One cheek of a robot's wrist fork has to take 2,700 N m from a reducer on the bend axis and pass it to the tool housing beside it. The two faces are flush; with x toward the tool and z across, measured from the bend axis, the reducer has a 40 mm centre spigot 5 mm high, round it in the face an O-ring of 50 mm bore and 2.5 mm cord that seals on the cheek, and M10 threads on a 126 mm circle at 0°, 120° and 240°, each with two more 18° to either side, and three on an 86 mm circle at the same three angles. The housing has M10 threads at x = 128, z = 0, ±28 and ±72 mm, and two hardened 16 mm pins that stand 18 mm out at (120, ±50); grease must be pumped into the reducer's centre from outside, the outside needs two M6 threads for equipment at (135, ±48), and 3,000 cheeks are needed a year.

I let the two pins carry the whole torque and use the housing's five screws only to clamp. As a pure couple 100 mm apart, each pin takes 2,700 / 0.1 = 27 kN, or 134 MPa in shear.

The pins set the thickness. Their holes are reamed 19 mm deep in a 26 mm plate, so a floor of iron stays behind each and it cannot work out. An 8 mm vent lets air escape as the plate goes on. All 17 screw heads are sunk 11 mm, so none of them catches outside, and 15 mm remains under them.

The outline wraps the reducer in a wide arc and ends square at the housing, about 242 × 195 mm. A tapped M6 hole on the axis takes the grease nipple.

It is sand-cast in ductile iron with draft toward the outside. The inner face is milled in one pass, which keeps both joints flush.

CAD program (FreeCAD, mm):

```python
"""Side plate. Y is the bend axis (J5); the inner face lies at y = -134, and the outside looks toward -Y."""

import math
import FreeCAD as App
import Part
from FreeCAD import Vector

MIDDLE = [(0, 0)]
PITCH = {4: 0.7, 5: 0.8, 6: 1, 8: 1.25, 10: 1.5, 12: 1.75, 14: 1.5, 16: 2, 20: 2.5, 24: 3}


def polar(radius, angle, centre=(0, 0)):
    return (centre[0] + radius * math.cos(math.radians(angle)), centre[1] + radius * math.sin(math.radians(angle)))


def clusters(radius, count, step, first, groups=3):
    return [polar(radius, first + 360 * g / groups + step * (k - (count - 1) / 2)) for g in range(groups) for k in range(count)]


def both_sides(half):
    return [*half, *[(u, -v, *r) for u, v, *r in reversed(half)]]


STOCK = 3  # on machined faces of castings
LEAD = 0.6  # lead-in of seats, spigots and shafts
DRAFT = 1.5
J5_OUTPUT = -134
J5_CARRIER_SCREWS = clusters(63, 3, 18, 0) + clusters(43, 1, 0, 0)
J6_FACE = 142
PLATE_SCREWS = [(128, z) for z in (-72, -28, 0, 28, 72)]
PLATE_DOWELS, PLATE_DOWEL, PLATE_HOLES = [(120, -50), (120, 50)], (16, 40), [(135, -48), (135, 48)]  # the two pins alone bear the peak torque, at 134 MPa
DOWEL_FOOT = J5_OUTPUT + 22  # the pins are captive between the floors of their holes
DOWEL_HEAD = DOWEL_FOOT - PLATE_DOWEL[1]
PLATE_OUT = J5_OUTPUT - 26
SIDE_PLATE = both_sides([(J6_FACE, 90, 4), (-100, 103, 97)])
# name, kind, spots (x, z), diameter, start and end along Y
SIDE_PLATE_CUTS = [
    ("inner face", "flat", [(-103, -103), (145, 103)], 0, J5_OUTPUT + STOCK + 1, J5_OUTPUT),
    ("pilot", "seat", MIDDLE, 40, J5_OUTPUT, J5_OUTPUT - 6),
    ("screw holes", "drill", J5_CARRIER_SCREWS + PLATE_SCREWS, 11, J5_OUTPUT, PLATE_OUT - 2),
    ("dowels", "ream", PLATE_DOWELS, PLATE_DOWEL[0], J5_OUTPUT, DOWEL_HEAD - 1),
    ("dowel vents", "drill", PLATE_DOWELS, 8, J5_OUTPUT, PLATE_OUT - 2),
    ("equipment holes", "tap", PLATE_HOLES, 6, PLATE_OUT, PLATE_OUT + 12),
    ("screw seats", "sink", J5_CARRIER_SCREWS + PLATE_SCREWS, 18, PLATE_OUT - 1, PLATE_OUT + 11),
    ("J5 grease inlet", "tap", MIDDLE, 6, PLATE_OUT, J5_OUTPUT - 4),
]


def outline(level, corners, inset=0):
    """A wire at y = level with rounded corners, moved inward by the inset."""
    arcs = []
    for before, corner, after in zip([corners[-1], *corners], corners, [*corners[1:], corners[0]]):
        here, r = Vector(corner[0], level, corner[1]), corner[2]
        back = (Vector(before[0], level, before[1]) - here).normalize()
        on = (Vector(after[0], level, after[1]) - here).normalize()
        inward = (back + on).normalize()
        half = back.getAngle(on) / 2
        leg, reach = r / math.tan(half), r / math.sin(half)
        centre = here + inward * reach
        points = [here + back * leg, here + inward * (reach - r), here + on * leg]
        arcs.append([centre + (p - centre) * ((r - inset) / r) for p in points])
    edges = []
    for arc, following in zip(arcs, [*arcs[1:], arcs[0]]):
        edges.append(Part.Arc(*arc).toShape())
        edges.append(Part.LineSegment(arc[2], following[0]).toShape())
    return Part.Wire(edges)


def turned(profile):
    """A profile of (radius, y) points revolved about the Y axis."""
    points = [Vector(r, y, 0) for r, y in profile]
    face = Part.Face(Part.makePolygon(points + points[:1]))
    return face.revolve(Vector(0, 0, 0), Vector(0, 1, 0), 360)


def cut_profile(kind, d, start, end):
    """What the tools of a round cut take away."""
    way, r = math.copysign(1, end - start), d / 2
    if kind == "seat":
        return [(0, start), (r + LEAD, start), (r, start + way * LEAD), (r, end), (0, end)]
    if kind == "sink":
        return [(0, start), (r, start), (r, end), (0, end)]
    if kind == "drill":
        return [(0, start), (r, start), (r, end), (0, end + way * 0.3 * d)]
    drill, deep = pilot_drill(kind, d, abs(end - start))
    floor = start + way * deep
    return [(0, start), (r, start), (r, end), (drill / 2, end), (drill / 2, floor), (0, floor + way * 0.3 * drill)]


def pilot_drill(kind, d, deep):
    """Size and depth of the drill that a hole begins with."""
    if kind == "tap":
        return round(d - PITCH[d] + 0.01, 1), deep + 3 * PITCH[d]
    return d - (0.2 if d <= 13 else 0.5), deep + 1


def machine(piece, cuts):
    """Takes the listed faces, seats and holes out of the part."""
    for name, kind, spots, d, start, end in cuts:
        if kind == "flat":
            (x0, z0), (x1, z1) = spots
            tools = [Part.makeBox(x1 - x0, abs(end - start), z1 - z0, Vector(x0, min(start, end), z0))]
        else:
            tool = turned(cut_profile(kind, d, start, end))
            tools = [tool.translated(Vector(x, 0, z)) for x, z in spots]
        piece = piece.cut(tools)
    return piece


def cast_side_plate():
    start = J5_OUTPUT + STOCK
    inset = (start - PLATE_OUT) * math.tan(math.radians(DRAFT))
    block = Part.makeLoft([outline(start, SIDE_PLATE), outline(PLATE_OUT, SIDE_PLATE, inset)], True, True)
    rim = [e for e in block.Edges if abs(e.CenterOfMass.y - PLATE_OUT) < 0.01]
    return block.makeFillet(3, rim)


blank = cast_side_plate()

result = machine(blank, SIDE_PLATE_CUTS)
Part.show(result)
```
